If a robot's first axis runs past its range, this part on the turning column must meet a fixed tooth and stop it. It may be spoiled by a full-speed strike; the castings may not.

Distances are measured outward from the axis:

- The column has a radial 20 mm H7 hole from 17 to 48 mm.
- The tooth can be touched from 69 mm outward. At contact its flank leans 14.4° toward the part's centre line, going outward.
- The wall of the base is at 79 mm.
- Drive torque of 160 N m must be borne repeatedly without harm.
- A strike brings 136 J. The force on the castings should stay near 15 kN.
- It must stay put without service, but be renewable.
- 800 a year, plus spares.

The part has to be strong enough for the drive and weak enough to save the castings, so it is a soft pin that bends. S235 is turned, its seat ground, and it is zinc plated but not hardened.

The seat is 20.04 mm across and 31 mm long, for a press fit. Outside the hole the pin is 18 mm. Drive torque gives 160 / 0.073 = 2.2 kN, and 25 mm inboard that makes 2,200 × 25 / 573 = 96 MPa, well under the yield of 235.

In a strike the root turns plastic. Its moment is 18³ / 6 = 972 mm³ times 235 to 360 MPa, or 228 to 350 N m. A bend of 25° then takes up 100 to 150 J, and the force ends near 14 kN.

The last 17.5 mm taper from 18 to 9 mm, which matches the 14.4° flank; a plain cylinder would touch only at its tip. The end stops at 77.5 mm, 1.5 mm short of the wall.

The part in OpenSCAD (millimetres):

```openscad
// J1 stop pin.

$fn = 96;

LEAD = 0.5;
STEP_LEAD = 0.3;  // on the low shoulder
PRESS = 0.01;

J1_PIN_FIT = 20;  // H7/s6
J1_PIN_START = 17;
J1_PIN_SHOULDER = 48;
J1_PIN_END = 77.5;
J1_PIN_D = 18;
J1_PIN_POINT = [17.5, 9];  // a cone on the last step: its length and its smallest diameter

// The (r, z) half section, with a lead-in on every edge that stands out.
module section() {
    fit_r = (J1_PIN_FIT + 4 * PRESS) / 2;
    r = J1_PIN_D / 2;

    polygon([
        [0, J1_PIN_START],
        [fit_r - LEAD, J1_PIN_START],
        [fit_r, J1_PIN_START + LEAD],
        [fit_r, J1_PIN_SHOULDER - STEP_LEAD],
        [fit_r - STEP_LEAD, J1_PIN_SHOULDER],
        [r, J1_PIN_SHOULDER],
        [r, J1_PIN_END - J1_PIN_POINT[0]],
        [J1_PIN_POINT[1] / 2, J1_PIN_END],
        [0, J1_PIN_END]
    ]);
}

module pin() {
    rotate_extrude() section();
}

pin();
```
